This piece carries the wrist of a 10 kg welding arm. Datum: rear hub face, X forward on the roll axis, Z up.

- X 0: roll reducer, 88 pilot entering 3 mm, twelve M4 on a 100 circle, 98 N m peak. Behind the pilot sits a cable sleeve's head, 42 × 8; four leads follow the axis.
- The hub turns in a 116 bore ending at X 44, where a 110 V-ring seals.
- X 469: wrist axis. The wrist is 84 wide; its flange sweeps 103. Reducer at Y +54: 70 pilot, eight M4 on 79. Bearing 78 × 10, outer face at Y −57.
- Two motors, 60 square and 90 long, lie across at Z 46, 217.5 and 313.7 from the wrist axis. Their plates sit at Y ±50, M4 at 78 × 28. Belts run at Y ±70.5 under sealed covers.
- X 204, on top: one M5 holds the clips of the welding head's lead and of the wire liner.

Each kilogram costs the shoulder about 10 N m. Build 200 yearly.

Weight far from the shoulder is expensive, and the shape is hollow and forked, so I cast it in A356. At 200 a year a sand pattern pays; machining from solid would waste most of the block.

The motors set the section. Each is 90 mm long and starts at a plate 50 mm off the middle, so it ends 40 mm off on the other side. A bay 88 mm wide takes both. Its 8 mm side webs carry the plates, on seats milled down to 6 mm, and the belts run outside them, inside covers that seal on the rims at ±65 mm.

The fork is also 88 mm wide, 2 mm clear on each side of the wrist. Its root lies 163 mm behind the wrist axis, well outside the flange's 103 mm sweep. The hub is machined to 110 mm for the V-ring, which leaves 3 mm all round in the elbow's bore.

The casting lies on its side, with cores for fork, motor bay and the scoop under the beam. Four 8 mm holes through both webs clamp it while the cheeks are milled. The foremost sits lower than the others, at X 293, Z 10. Level with them, at X 298, it would cut 3.4 mm into the 7 mm wall between bay and fork, where the drill would wander, and leave 3.6 mm. Where it is, it clears the wall by 2 mm and the motor's window by almost 4 mm.

CAD program (CadQuery, mm):

```python
"""Forearm. The origin lies on the roll axis (J4), 161 behind the hub's rear face, which is the brief's datum. J5 is the wrist axis, J6 that of the tool flange."""

import math

import cadquery as cq

FOREARM_LENGTH = 630  # along the J4 line to the wrist centre
ZERO_MARK = (3, 3)  # a pair of drilled dots meets at the zero of each axis: they tell the motor's turn, and its encoder tells the rest
METRIC = {4: (0.7, 3.3), 5: (0.8, 4.2)}  # pitch, drill
DRILL_POINT = 140
GRIP = 0.02  # added to the wrist bearing's bore, so that the outer ring slides in its seat
LEAD = 0.8  # lead-in of seats and pilots
STOCK = 3  # on the faces of castings that are machined
DRAFT = 1.5


class Bolts:
    def __init__(self, size, length, grip, spots):
        self.size = size
        self.length = length
        self.grip = grip  # from under the head to the tapped face
        self.spots = spots


def ring(circle, count, start=0):
    return tuple((circle / 2 * math.cos(a), circle / 2 * math.sin(a)) for a in (math.radians(start + 360 * k / count) for k in range(count)))


def grid(across, along, x=0, y=0):
    return tuple((x + i * across / 2, y + k * along / 2) for i, k in ((1, 1), (-1, 1), (-1, -1), (1, -1)))


J4_UNIT_AT, J4_UNIT_LENGTH, J4_UNIT_OUTER, J4_UNIT_PILOT, J4_UNIT_FLANGE = 116, 45, 110, 88, 12
J4_TURNING_BOLTS = Bolts(4, 20, J4_UNIT_FLANGE, ring(100, 12, 15))
J5_UNIT_SEAT = 54
J5_UNIT_OUTER = 88
J5_UNIT_PILOT = 70
J5_CASE_BOLTS = Bolts(4, 14, 6, ring(79, 8, 22.5))
BELT_PITCH = 5
J5_BELT = (20, 20, 107)
J6_BELT = (25, 20, 148)


def belt_span(belt):
    """Centre distance at which a belt is tight."""
    first, second, teeth = belt
    free = BELT_PITCH * (teeth - (first + second) / 2)
    return (free + math.sqrt(free**2 - 8 * (BELT_PITCH * (first - second) / 2 / math.pi) ** 2)) / 4


CLIP_BOLTS = Bolts(5, 12, 2, ((0, 0),))
MOTOR_WINDOW = 66
MOTOR_PLATE = (92, 60)
MOTOR_PLATE_THICK = 5
PLATE_SLOT = 4
PLATE_BOLTS = Bolts(4, 12, MOTOR_PLATE_THICK, grid(78, 28))
HUB_FROM, COLLAR_FROM, COLLAR_RADIUS, BEAM_FROM = J4_UNIT_AT + J4_UNIT_LENGTH, 213, 64, 250
BEAM_TOP, BEAM_BOTTOM = ((BEAM_FROM, 88), (400, 96), (620, 53)), ((370, 0), (490, -14), (610, -62))  # two arcs
LOBE, FORK_GAP, CROTCH = 66, 44, 467
BEAM_SIDE, WEB_SIDE, PLATE_SIDE, BEAM_RIM, BEAM_WALL = 65, 52, 50, 9, 7
SCOOP_FROM, SCOOP_TO = 240, 308
WRIST_MOTOR_UP = 46
J5_MOTOR_AT, J6_MOTOR_AT = (FOREARM_LENGTH - math.sqrt(belt_span(b) ** 2 - WRIST_MOTOR_UP**2) for b in (J5_BELT, J6_BELT))
CLAMP_HOLE, CLAMP_HOLES = 8, [(CROTCH - BEAM_WALL - 6, 10), *((x, WRIST_MOTOR_UP) for x in (J5_MOTOR_AT - 42, J6_MOTOR_AT + 42, J6_MOTOR_AT - 42))]  # for milling; the foremost sits lower, clear of the wall between bay and fork
LOW_COVER_BOLTS = ((322, 7), (382, 7), (498, -9))  # on slim bosses, under the J6 belt
COVER_BOLTS = Bolts(4, 20, 12, ((262, 13), (263, 68), (369, 85), (480, 76), (570, 58), (548, -20), *((FOREARM_LENGTH + x, z) for x, z in ring(110, 4)[:2] + ring(110, 4)[3:]), *LOW_COVER_BOLTS))
HOSE_CLIP_AT = (365, 0, 96.8)  # on the crest of the beam
SLEEVE_BORE = 23
SLEEVE_HEAD = (42, 8)
SUPPORT_BEARING = (60, 78, 10)
TRUNNION_TO = 57


def facing(origin, way, x=None):
    return cq.Plane(origin, x or ((0, 0, 1) if way[0] else (1, 0, 0)), way)


UP = (0, 0, 1)
FAR = (0, 1, 0)
FORE = (1, 0, 0)
AFT = (-1, 0, 0)
HUB_SEAT, HOSE_CLIP_SEAT = facing((HUB_FROM, 0, 0), AFT), facing(HOSE_CLIP_AT, UP, FAR)


def outline(corners):
    """A closed sketch through corners (x, y) or (x, y, radius)."""
    sketch = cq.Sketch().polygon([corner[:2] for corner in (*corners, corners[0])])
    for x, y, radius in (corner for corner in corners if len(corner) > 2):
        sketch = sketch.vertices(cq.NearestToPointSelector((x, y, 0))).fillet(radius).reset()
    return sketch


def panel(width, height, radius):
    return cq.Sketch().rect(width, height).vertices().fillet(radius).reset()


def turned(seat, profile):
    """A profile of (radius, height) turned about the seat's normal."""
    return cq.Workplane(cq.Plane(seat.origin, seat.xDir, -seat.yDir)).placeSketch(outline(profile)).revolve(360, (0, 0, 0), (0, 1, 0))


def rod(seat, diameter, low, high, spots=((0, 0),)):
    return cq.Workplane(seat).workplane(offset=low).pushPoints(spots).circle(diameter / 2).extrude(high - low)


def boss(seat, diameter, low, high, spots=((0, 0),)):
    """A cast round that has its diameter at the top, and draft down from there."""
    cone = cq.Solid.makeCone(diameter / 2 + drawn(high - low), diameter / 2, high - low)
    return cq.Workplane(seat).workplane(offset=low).pushPoints(spots).eachpoint(lambda spot: cone.moved(spot), True)


def drawn(height, draft=DRAFT):
    return height * math.tan(math.radians(draft))


def drafted(plane, wire, height, draft=DRAFT):
    """A body that narrows with its distance from the plane."""
    end = wire.offset2D(-drawn(abs(height), draft), "intersection")[0]
    sections = [wire.moved(plane.location), end.moved(plane.location * cq.Location((0, 0, height)))]
    return cq.Workplane(obj=cq.Solid.makeLoft(sections, True))


def faced(seat, diameter, above=15):
    return rod(seat, diameter, 0, above)


def marked(at, way):
    """One dot of a zero mark, in a face that looks that way."""
    r, deep = ZERO_MARK[0] / 2, ZERO_MARK[1]
    return turned(facing(at, way), [(0, 1), (r, 1), (r, -deep), (0, -deep - 0.6 * r)])


def drill_tip(radius):
    return radius / math.tan(math.radians(DRILL_POINT / 2))


def drilled(seat, diameter, depth, spots=((0, 0),)):
    return rod(seat, diameter, -depth, 0, spots)


def bored(seat, diameter, depth, lead=LEAD):
    """A seat with its lead-in."""
    return turned(seat, [(0, 0), (diameter / 2 + lead, 0), (diameter / 2, -lead), (diameter / 2, -depth), (0, -depth)])


def thread_depth(bolts):
    pitch, _ = METRIC[bolts.size]
    return math.ceil(bolts.length - bolts.grip + 1.5 * pitch)


def tapped_hole(size, depth):
    pitch, drill = METRIC[size]
    core, floor = drill / 2, depth + 2 * pitch
    return turned(cq.Plane.named("XY"), [(0, 0), (size / 2, 0), (size / 2, -depth), (core, -depth), (core, -floor), (0, -floor - drill_tip(core))]).val()


def tapped(seat, bolts):
    """Blind threads for the screws."""
    hole = tapped_hole(bolts.size, thread_depth(bolts))
    return cq.Workplane(seat).pushPoints(bolts.spots).eachpoint(lambda spot: hole.moved(spot), True)


def beam_outline(inset=0):
    """Side view of the arched beam and its wrist lobe."""
    slab = (
        cq.Workplane("XY")
        .moveTo(*BEAM_TOP[0])
        .threePointArc(BEAM_TOP[1], BEAM_TOP[2])
        .lineTo(*BEAM_BOTTOM[2])
        .threePointArc(BEAM_BOTTOM[1], BEAM_BOTTOM[0])
        .lineTo(BEAM_FROM, 0)
        .close()
        .extrude(-1)
        .union(cq.Workplane("XY").moveTo(FOREARM_LENGTH, 0).circle(LOBE).extrude(-1))
    )
    side = cq.Face.makeFromWires(slab.faces(">Z").val().outerWire())
    for near, radius in ((BEAM_TOP[0], 24), ((BEAM_FROM, 0), 14), ((600, 58), 20), ((590, -52), 20), (BEAM_BOTTOM[0], 1500)):
        corner = min(side.Vertices(), key=lambda v: math.dist(v.toTuple(), (*near, 0)))
        side = side.fillet2D(radius, [corner])
    wire = side.outerWire()
    return wire.offset2D(-inset)[0] if inset else wire


def side_seat(out, side, x=0, z=0):
    """A face of the forearm, far (1) or near (-1); its x is the forearm's."""
    return facing((x, side * out, z), (0, side, 0))


def cover_bolts(side):
    return Bolts(COVER_BOLTS.size, COVER_BOLTS.length, COVER_BOLTS.grip, [(x, -side * z) for x, z in COVER_BOLTS.spots])


def forearm_skin():
    axis, web = facing((0, 0, 0), FORE), side_seat(WEB_SIDE, -1)
    high = BEAM_SIDE + STOCK - WEB_SIDE
    half = (
        drafted(side_seat(0, -1), beam_outline(), BEAM_SIDE + STOCK, 1)
        .cut(drafted(side_seat(WEB_SIDE + high, -1), beam_outline(BEAM_RIM), -high))  # the belt's room
        .union(boss(web, 13, -1, high, [spot for spot in COVER_BOLTS.spots if spot not in LOW_COVER_BOLTS]))
        .union(boss(web, 10, -1, high, LOW_COVER_BOLTS))
        .union(boss(web, J5_UNIT_OUTER + 3, -1, TRUNNION_TO + STOCK - WEB_SIDE, [(FOREARM_LENGTH, 0)]))
    )
    under = cq.Wire.makePolygon(
        [(SCOOP_FROM + 4, -COLLAR_RADIUS - 2), (SCOOP_TO - 2, 4), (BEAM_FROM + 6, 4), (BEAM_FROM + 6, 80), (SCOOP_TO + 10, 80), (SCOOP_TO + 10, -COLLAR_RADIUS - 2)],
        close=True,
    )
    relief = drafted(side_seat(0, -1), under, 80, -DRAFT)
    collar = (
        turned(axis, [(0, HUB_FROM - STOCK), (J4_UNIT_OUTER / 2 + 2, HUB_FROM - STOCK), (J4_UNIT_OUTER / 2 + 2, COLLAR_FROM - 2), (COLLAR_RADIUS, COLLAR_FROM - 2), (COLLAR_RADIUS, BEAM_FROM + 4), (COLLAR_RADIUS - 3, SCOOP_TO), (0, SCOOP_TO)])
        .cut(relief)
        .cut(relief.mirror("XZ"))
    )
    return half.union(half.mirror("XZ")).union(collar)


def fork_core():
    """The gap of the fork, and the two wrist bores."""
    gap = outline([(CROTCH, FORK_GAP, 36), (CROTCH, -FORK_GAP, 36), (725, -FORK_GAP), (725, FORK_GAP)])
    return (
        cq.Workplane("XY", origin=(0, 0, -95))
        .placeSketch(gap)
        .extrude(215)
        .union(rod(side_seat(0, 1, FOREARM_LENGTH), J5_UNIT_PILOT - 2 * STOCK, -85, 85))
    )


def scoop_core():
    """The scoop under the beam; it is closed toward the hub, as the welding head's hoses run outside."""
    return rod(facing((0, 0, 0), FORE), 2 * COLLAR_RADIUS - 20, SCOOP_FROM, SCOOP_TO + 25).cut(
        cq.Workplane("XY", origin=(0, 0, -2)).rect(800, 200).extrude(80)
    )


def beam_core():
    """The motors' bay with its four windows, and the way from the hub"""
    bay = cq.Face.makeFromWires(beam_outline(BEAM_WALL).moved(side_seat(-FORK_GAP, -1).location))
    core = cq.Workplane(obj=cq.Solid.extrudeLinear(bay, cq.Vector(0, -2 * FORK_GAP, 0))).intersect(
        cq.Workplane("XY", origin=(0, 0, -100)).rect(2 * (CROTCH - BEAM_WALL), 200).extrude(220)
    )
    for x in (J5_MOTOR_AT, J6_MOTOR_AT):
        core = core.union(cq.Workplane("XZ", origin=(x, 0, WRIST_MOTOR_UP)).placeSketch(panel(MOTOR_WINDOW, MOTOR_WINDOW - 2, 6)).extrude(90, both=True))
    return (
        core.union(turned(facing((0, 0, 0), FORE), [(0, HUB_FROM + 18), (46, HUB_FROM + 18, 6), (46, SCOOP_FROM - BEAM_WALL, 6), (0, SCOOP_FROM - BEAM_WALL)]))
        .union(cq.Workplane("YZ", origin=(SCOOP_FROM - 20, 0, 26)).placeSketch(panel(56, 34, 12)).extrude(50))
        .cut(rod(HOSE_CLIP_SEAT, 16, -18, 0))
    )


forearm = forearm_skin().cut(fork_core()).cut(scoop_core()).cut(beam_core())
for side, motor, seat, bore in ((1, J5_MOTOR_AT, J5_UNIT_SEAT, J5_UNIT_PILOT), (-1, J6_MOTOR_AT, TRUNNION_TO, SUPPORT_BEARING[1] + GRIP)):
    plate = side_seat(PLATE_SIDE, side, motor, WRIST_MOTOR_UP)
    wrist = side_seat(seat, side, FOREARM_LENGTH)
    forearm = (
        forearm.cut(cq.Workplane(side_seat(BEAM_SIDE, side, 470)).rect(620, 360).extrude(15))
        .cut(tapped(side_seat(BEAM_SIDE, side), cover_bolts(side)))
        .cut(cq.Workplane(plate).placeSketch(panel(MOTOR_PLATE[0] + PLATE_SLOT + 2, MOTOR_PLATE[1] + 3, 6)).extrude(20))
        .cut(tapped(plate, PLATE_BOLTS))
        .cut(faced(wrist, J5_UNIT_OUTER + 5))
        .cut(bored(wrist, bore, seat - FORK_GAP))
    )

round_hub = cq.Workplane(facing((COLLAR_FROM, 0, 0), AFT)).circle(COLLAR_RADIUS + 16).circle(J4_UNIT_OUTER / 2).extrude(60)  # the V-ring sits here
forearm = (
    forearm.cut(drilled(side_seat(WEB_SIDE, -1), CLAMP_HOLE, 2 * WEB_SIDE, CLAMP_HOLES))
    .cut(drilled(side_seat(J5_UNIT_SEAT, 1, FOREARM_LENGTH), J5_CASE_BOLTS.size, J5_UNIT_SEAT - FORK_GAP, J5_CASE_BOLTS.spots))
    .cut(faced(HUB_SEAT, 300))
    .cut(round_hub)
    .cut(bored(HUB_SEAT, J4_UNIT_PILOT, 3.5))
    .cut(bored(facing((HUB_FROM + 3.5, 0, 0), AFT), SLEEVE_HEAD[0], SLEEVE_HEAD[1] - 0.3, 0.5))
    .cut(drilled(HUB_SEAT, SLEEVE_BORE + 1, 18))
    .cut(tapped(HUB_SEAT, J4_TURNING_BOLTS))
    .cut(tapped(HOSE_CLIP_SEAT, CLIP_BOLTS))
    .cut(marked((COLLAR_FROM + 6, COLLAR_RADIUS, 0), FAR))  # J4
    .cut(marked((FOREARM_LENGTH, -FORK_GAP - 4.5, LOBE - 0.5), UP))  # J5
)

result = forearm
```
